We need a fence between the board holder and a feeder bank on a pick-and-place machine, so that a feeder pushed in too far can't strike the holder. There is one at each end of the holder, 400 a year.

Measure x from the machine's middle, y from the holder's end face towards the feeders, and z from the deck, a 15 mm aluminium plate that the fence stands on. The holder is 322 wide and up to 67 high, and leaves no room for a footing on its own side. Nozzle tips dip to z = 62 at y = 16 along the whole bank and lift parts there. Carried parts cross at z = 70. Keep within 200 either side of the middle.

Take 50 N at the top edge, spread over 100 mm. It's indoors, but hands and feeders rub against it daily.

The strip between holder and nozzles is narrow, 16 mm to the nozzles' axis. A folded sheet fits there easily. I use 2 mm steel DC01, laser-cut and folded once, with the wall from y = 1 to y = 3, which leaves 13 mm to that axis for the parts.

The foot turns towards the feeders, since the holder blocks the other side. It takes four M4 screws at x = ±55 and ±160, 12 mm from the holder, where a key comes straight down.

The wall is 67 mm high, level with the holder and 3 mm under the carried parts. At 358 mm long it stands 18 mm past the holder on each side. The 50 N push acts 63 mm above the bend: 3,150 N mm over a 100 mm strip, whose section modulus is 67 mm³, gives 47 MPa. DC01 takes that without a set.

The free corners are rounded, and powder coat stands up to the rubbing.

The model, in FreeCAD:

```python
"""End plate. Fences the board holder off from a feeder bank; y = 0 is the wall's face towards the feeders, 3 mm from the holder, and y runs towards the holder, against the brief's."""

import math
import FreeCAD as App
import Part
from FreeCAD import Vector

METRIC = {2: (0.4, 2.4, 4.4, 3.8, 1.5), 2.5: (0.45, 2.9, 5.2, 4.5, 2), 3: (0.5, 3.4, 6.5, 5.5, 2.5), 4: (0.7, 4.5, 8, 7, 3),
          5: (0.8, 5.5, 10, 8.5, 4), 6: (1, 6.6, 11, 10, 5), 8: (1.25, 9, 14.5, 13, 6), 12: (1.75, 13, 20, 18, 10)}
SHEET, BEND_R = 2, 2
BEND = SHEET + BEND_R  # outside radius of a fold
END_PLATE_HALF = 179
END_PLATE_H = 67
END_PLATE_FOOT = 16
END_PLATE_SCREWS = [(x, -9) for x in (-160, -55, 55, 160)]


def outline(*points):
    """The straight edges through the points."""
    return [Part.LineSegment(a, b).toShape() for a, b in zip(points, points[1:])]


def bend(x, r):
    """A quarter arc of the fold, from the foot to the wall."""
    y, z = -BEND_R, BEND
    s = r * math.sqrt(0.5)
    return Part.Arc(Vector(x, y, z - r), Vector(x, y + s, z - s), Vector(x, y + r, z)).toShape()


half = END_PLATE_HALF

# Section through foot, fold and wall
edges = [bend(-half, BEND)]
edges += outline(Vector(-half, SHEET, BEND), Vector(-half, SHEET, END_PLATE_H),
                 Vector(-half, 0, END_PLATE_H), Vector(-half, 0, BEND))
edges.append(bend(-half, BEND_R))
edges += outline(Vector(-half, -BEND_R, SHEET), Vector(-half, -END_PLATE_FOOT, SHEET),
                 Vector(-half, -END_PLATE_FOOT, 0), Vector(-half, -BEND_R, 0))
section = Part.Face(Part.Wire(edges))
plate = section.extrude(Vector(2 * half, 0, 0))

# Rounded corners of the foot and of the wall
corners = [e for e in plate.Edges if abs(e.Length - SHEET) < 1e-4 and e.CenterOfMass.z < BEND]
plate = plate.makeFillet(3, corners)
corners = [e for e in plate.Edges if abs(e.Length - SHEET) < 1e-4 and e.CenterOfMass.z > BEND]
plate = plate.makeFillet(1, corners)

# Clearance holes for screws
holes = [Part.makeCylinder(METRIC[4][1] / 2, SHEET + 2, Vector(x, y, -1)) for x, y in END_PLATE_SCREWS]
plate = plate.cut(Part.makeCompound(holes))

result = plate
Part.show(result)
```
